- Ties the tops of a stacker's two fixed mast uprights together, and steadies the sensor head in front of them.
- Datum: centreline, the uprights' front faces (distances forward), and their top ends (distances down).
- Uprights: each front face runs from 322 to 362 mm off centre.
- Moving mast: it rises between the uprights, and a cable pulley on it reaches 27 mm forward, 150 mm left of centre.
- Sensor head: its flat back bears 71 mm forward. Four M5 screws hold it, 104 mm either side of centre, 14 and 66 mm down.
- A 5 mm switch bracket is welded to the inside of the left end, 8 to 13 mm forward and 46 to 76 mm down.
- Load: 3.7 kN sideways on one upright, to be shared with the other.
- Indoor use. 300 are needed yearly.

A straight bar across the uprights would block the moving mast, whose pulley reaches 27 mm forward. So the member loops round it: one 10 mm plate, 80 mm high, with both ends folded back 71 mm to the uprights. Its inner face stands 61 mm forward and clears the pulley by 34 mm.

Sharing the side thrust evenly would put 1.85 kN through the loop, the most it can see. At 66 mm lever that is 122 N m. The weakest section is at the two 20 mm eyes, where 60 × 10² / 6 = 1,000 mm³ gives 122 MPa. S235 carries that with a factor of about two. But the loop is springy: 1.85 kN would bend it open or shut by some 4 mm. So it passes on only about a third of the thrust, and the loaded upright must bear about 2.5 kN itself. The 10 mm also gives the head's M5 screws a full thread, tapped straight into the plate.

The folds have a 22 mm outer radius. Over its ends the member measures 710 mm, so 7 mm of each upright's face stays free outside it for a fillet weld. The eyes sit 230 mm either side of centre. It is laser cut, folded on the brake, and coated after welding.

The part in build123d (millimetres):

```python
"""Crossmember.

Origin: the middle of the front face's top edge, 71 mm ahead of the uprights and level with their tops; y runs aft, z up.
BULKHEAD_Y is the uprights' front face and MAST_TOP their top, both in the vehicle's own coordinates.
"""

import math
from build123d import *

SIDES = (1, -1)
AFT = (0, 1, 0)
BULKHEAD_Y = 311
MAST_TOP = 2106
CROSS_Y, CROSS_HALF, CROSS_H, CROSS_T, CROSS_EYE = 240, 355, 80, 10, (230, 2086, 20)
HEAD_TIES = [(s * 104, z) for s in SIDES for z in (2040, 2092)]


def rounded(corners, closed=True):
    """A face (or an open wire) through corners (x, y) or (x, y, radius)."""
    points, runs = [Vector(c[0], c[1]) for c in corners], []
    for k, (corner, here) in enumerate(zip(corners, points)):
        if len(corner) < 3:
            runs.append([here])
            continue
        back, on = (points[k - 1] - here).normalized(), (points[(k + 1) % len(points)] - here).normalized()
        half, r = math.acos(back.dot(on)) / 2, corner[2]
        reach = r / math.tan(half)
        runs.append([here + back * reach, here + (back + on).normalized() * (r / math.sin(half) - r), here + on * reach])
    edges = []
    for run, following in zip(runs, runs[1:] + (runs[:1] if closed else [])):
        if len(run) == 3:
            edges.append(Edge.make_three_point_arc(*run))
        edges.append(Edge.make_line(run[-1], following[0]))
    if not closed:
        return Wire(edges)
    face = Face(Wire(edges))
    return face if face.normal_at().Z > 0 else -face


def flipped(corners):
    return [(-c[0], *c[1:]) for c in reversed(corners)]


def inset(corners, d, closed=False):
    """The corners moved d to the left of their direction; radii follow."""
    points, moved = [Vector(c[0], c[1]) for c in corners], []
    for k, (corner, here) in enumerate(zip(corners, points)):
        come, go = here - points[k - 1], points[(k + 1) % len(points)] - here
        come, go = (come if closed or k else go).normalized(), (go if closed or k < len(points) - 1 else come).normalized()
        shift = Vector(-come.Y - go.Y, come.X + go.X) * (d / (1 + come.dot(go)))
        radius = [corner[2] - (d if come.cross(go).Z > 0 else -d)] if len(corner) == 3 else []
        moved.append((here.X + shift.X, here.Y + shift.Y, *radius))
    return moved


def folded(path, t):
    """Section of a bent sheet that lies t to the left of the path."""
    return rounded(path + inset(path, t)[::-1])


def bore(at, way, d, depth):
    """A round hole from a point along a direction."""
    add(Solid.make_cylinder(d / 2, depth, Plane(at, z_dir=way)), mode=Mode.SUBTRACT)


with BuildPart() as member:
    with BuildSketch():
        right = [(CROSS_HALF, 0, 2.2 * CROSS_T), (CROSS_HALF, BULKHEAD_Y - CROSS_Y)]
        add(folded(flipped(right) + right, CROSS_T))
    extrude(amount=-CROSS_H)
    for side in SIDES:
        bore((side * CROSS_EYE[0], 0, CROSS_EYE[1] - MAST_TOP), AFT, CROSS_EYE[2], CROSS_T)
    for x, z in HEAD_TIES:
        bore((x, 0, z - MAST_TOP), AFT, 5, CROSS_T)

result = member.part
```
